In a robot mower's front wheel, the gearmotor sits inside a plastic drum that runs on its own bearings. This part closes the drum's outer end and passes the motor's torque to it: 1.6 N m rated, 3.2 peak. It must not load the motor's shaft sideways. Measure from the drum's outer rim end, outward positive. The rim is 83 mm inside and 88 mm outside. The drum's web faces outward at -10 mm and has four 3.4 mm holes on a 70 mm circle, reached by a driver from the inner side. The shaft is 8 mm thick, with two flats 6 mm apart from -12 to its end at +3 mm; motor screws fill the space up to -12.3. The shaft can stand 0.05 mm off the drum's axis. A separate snap-in plug closes the middle; its bead is 47.8 mm across, with the crest 2.1 mm above its foot. Wet grass, stones and kerbs; 6,000 a year.

Torque has to go from a small steel shaft into plastic, which sets the material: PA6-GF30, injection moulded. At 3.2 N m the shaft's two flats press with about 3 × 3,200 / (2 × 11 × 2.65²) = 62 MPa at their edges. They press on a loose driver of brass, which bears that, and the driver's long sides pass the torque to the nylon.

The drum's bearings hold the wheel, so the dome has to float on the shaft. In a plain socket on the flats it wouldn't: with 0.15 mm of play a side at the mouth and 0.55° of draft, only about 0.02 mm would be left at the shaft's end, and the shaft may stand 0.05 mm off the drum's axis. A wider socket wouldn't help: under torque one flat would still press before the other and push the shaft with up to 1,600 / 2.65 = 600 N at the rated torque. So the dome has a slot, 22 x 14.2 mm, for the loose driver, and a 9 mm hole for the shaft's end in the web above. As in an Oldham coupling, the driver slides along the shaft's flats and, at right angles to them, in the slot. It needs 0.3 mm each way, as only the screws place the dome on the drum, with 0.25 mm of play in their holes, and the shaft adds its 0.05 mm. It has 0.5 mm along the flats and 1 mm in the slot, and the shaft's end has 0.5 mm in its hole. At 3.2 N m the driver's long sides, 10 mm high in the slot, press the nylon with only about 3 × 3,200 / (2 × 10 × 10²) = 4.8 MPa once they have bedded in. Each of the slot's long walls, 4 mm thick, then takes 3,200 / 13.3 = 240 N. Even if the web alone held it, it would bend with only about 6 × 240 × 6.5 / (10 × 4²) = 59 MPa, which this nylon bears. How much side load the driver's friction leaves on the shaft is to be tested: greased, at a friction of 0.1, it may be 0.1 × 3 × 1,600 / (2 × 2.65) = 91 N at the rated torque, and twice that at the peak.

The driver is a part of its own, asked of the front wheel's designer: brass, 20 x 14 mm and 11 mm high, with a hole 6.05 mm wide across the flats and 9 mm long, its corners rounded to 1 mm at most. The hole's length lies across the driver's long sides. The last millimetre on the motor's side is turned down to a round collar of 14 mm. This stands on the step where the shaft's flats begin, and keeps the rest 1.3 mm off the motor's screws. The driver goes onto the shaft, greased, before the dome.

Four posts on the 70 mm circle reach down to the drum's web and take tapping screws from inside, so no screw shows or catches grass. Each carries 3.2 / 0.035 / 4 = 23 N. The rim, 85 mm across, rests on the drum's end.

The outside is rounded and rises 13 mm. The plug's recess is 48 mm wide, with four small lips over the bead; windows in the floor let the core form them without slides.

The part in FreeCAD (millimetres):

```python
"""Drive dome. The side cap, which takes the drive from the motor's shaft to the drum. A loose driver on the shaft's flats lets it float: the bearings hold the wheel. z runs outward from the wheel's middle; the drum's outer rim end is at z = 44."""

import math
import FreeCAD as App
import Part
from FreeCAD import Vector

WALL = 3
DRAFT, CORE_DRAFT = 1, 0.55
TAPPING_PILOT = {2.9: 2.5, 4.2: 3.6, 4.8: 4.1}
SNAP_HEIGHT = 2.7
DRUM_HALF = 44
DOME_R = 42.5
DOME_TOP = 57
PLUG_R = 24
DRUM_WEB = 31
DRUM_SCREW_R = 35
HUB_SHAFT, HUB_SHAFT_END = 8, 47


def lean(height, degrees=DRAFT):
    return height * math.tan(math.radians(degrees))


def polar(radius, count, start=0):
    return [(radius * math.cos(a), radius * math.sin(a)) for a in (math.radians(start + 360 * k / count) for k in range(count))]


def oblong(width, height, radius, x=0, z=0):
    return [(Vector(x + i * width / 2, j * height / 2, z), radius) for i, j in ((1, -1), (1, 1), (-1, 1), (-1, -1))]


def rounded(corners):
    """A closed wire through corners (point, radius)."""
    ends, edges = [], []
    for (a, _), (p, radius), (c, _) in zip(corners[-1:] + corners, corners, corners[1:] + corners[:1]):
        if not radius:
            ends.append((p,))
            continue
        u, v = (a - p).normalize(), (c - p).normalize()
        half = u.getAngle(v) / 2
        ends.append((p + u * (radius / math.tan(half)), p + (u + v).normalize() * (radius / math.sin(half) - radius), p + v * (radius / math.tan(half))))
    for here, there in zip(ends, ends[1:] + ends[:1]):
        if len(here) > 1:
            edges.append(Part.Arc(*here).toShape())
        edges.append(Part.LineSegment(here[-1], there[0]).toShape())
    return Part.Wire(edges)


def drafted(size, z0, z1, degrees=DRAFT, by=0, x=0):
    """A prism of this size (width, height, corner radius), less by, at z0; it narrows toward z1 by the draft."""
    width, height, radius = size
    wires = []
    for z in (z0, z1):
        inset = by + lean(abs(z - z0), degrees)
        wires.append(rounded(oblong(width - 2 * inset, height - 2 * inset, radius - inset if radius else 0, x, z)))
    return Part.makeLoft(wires, True, True)


def section(profile):
    """The face that a profile of (radius, z) or (radius, z, corner radius) revolves from."""
    return Part.Face(rounded([(Vector(p[0], 0, p[1]), p[2] if len(p) > 2 else 0) for p in profile]))


def spun(profile, x=0, y=0):
    return section(profile).revolve(Vector(0, 0, 0), Vector(0, 0, 1), 360).translated(Vector(x, y, 0))


def peg(d, z0, z1, degrees=0, x=0, y=0):
    """A pin or hole of diameter d at z0 that narrows toward z1 by the draft."""
    return spun([(0, z0), (d / 2, z0), (d / 2 - lean(abs(z1 - z0), degrees), z1), (0, z1)], x, y)


def pilot(screw, z0, z1, x=0, y=0):
    """The cored hole for a tapping screw that enters at z0."""
    return peg(TAPPING_PILOT[screw], z0, z1, CORE_DRAFT, x, y)


def snap_windows(r, floor):
    return copies(drafted((3, 8, 0), floor - 6, floor + SNAP_HEIGHT, DRAFT, x=r - 1.25), 4)


def snap_lips(r, floor):
    """Four lips in a round recess that catch a cap's bead; windows in the recess's floor core them."""
    z = floor + SNAP_HEIGHT
    ring = spun([(r + 0.5, z), (r - 0.6, z), (r - 0.55, z + 0.6), (r + 0.5, z + 1.7)])
    return copies(ring.common(drafted((r, 7.4, 0), z, z + 2, 3, x=r)), 4)


def copies(solid, count):
    return [solid.rotated(Vector(0, 0, 0), Vector(0, 0, 1), 360 * k / count) for k in range(count)]


DOME_HUB_Z, DOME_WEB = 33, HUB_SHAFT_END + 0.5
DRIVER_SLOT, SLOT_WALL = (22, 14.2, 0.6), 4  # the loose driver, 20 x 14, slides in it along x


dome = spun([(0, DOME_WEB - WALL), (PLUG_R + 2.3, DOME_WEB - WALL), (PLUG_R + 2.5, DOME_TOP - 3.6), (DOME_R - 2.8, DRUM_HALF + 4), (DOME_R - 2.6, DRUM_HALF), (DOME_R, DRUM_HALF), (DOME_R - 0.2, DRUM_HALF + 6, 4), (PLUG_R + 0.4, DOME_TOP), (PLUG_R + 0.1, DOME_TOP - 0.6), (PLUG_R, DOME_WEB), (0, DOME_WEB)])
dome = dome.fuse(snap_lips(PLUG_R, DOME_WEB)).removeSplitter()
dome = dome.cut(snap_windows(PLUG_R, DOME_WEB)).removeSplitter()
screws = polar(DRUM_SCREW_R, 4, 45)
dome = dome.fuse([peg(6, DRUM_WEB + WALL, DRUM_HALF + 7.5, -CORE_DRAFT, *p) for p in screws]).removeSplitter()
dome = dome.cut([pilot(2.9, DRUM_WEB + WALL, DRUM_HALF + 6, *p) for p in screws]).removeSplitter()
dome = dome.fuse(drafted(DRIVER_SLOT, DOME_WEB - 1, DOME_HUB_Z, DRAFT, -SLOT_WALL)).removeSplitter()
dome = dome.cut([drafted(DRIVER_SLOT, DOME_WEB - WALL, DOME_HUB_Z - 1, -CORE_DRAFT), peg(HUB_SHAFT + 1, DOME_WEB - WALL - 1, DOME_WEB + 1)]).removeSplitter()  # the shaft's end stands free in the web

result = dome
Part.show(result)
```
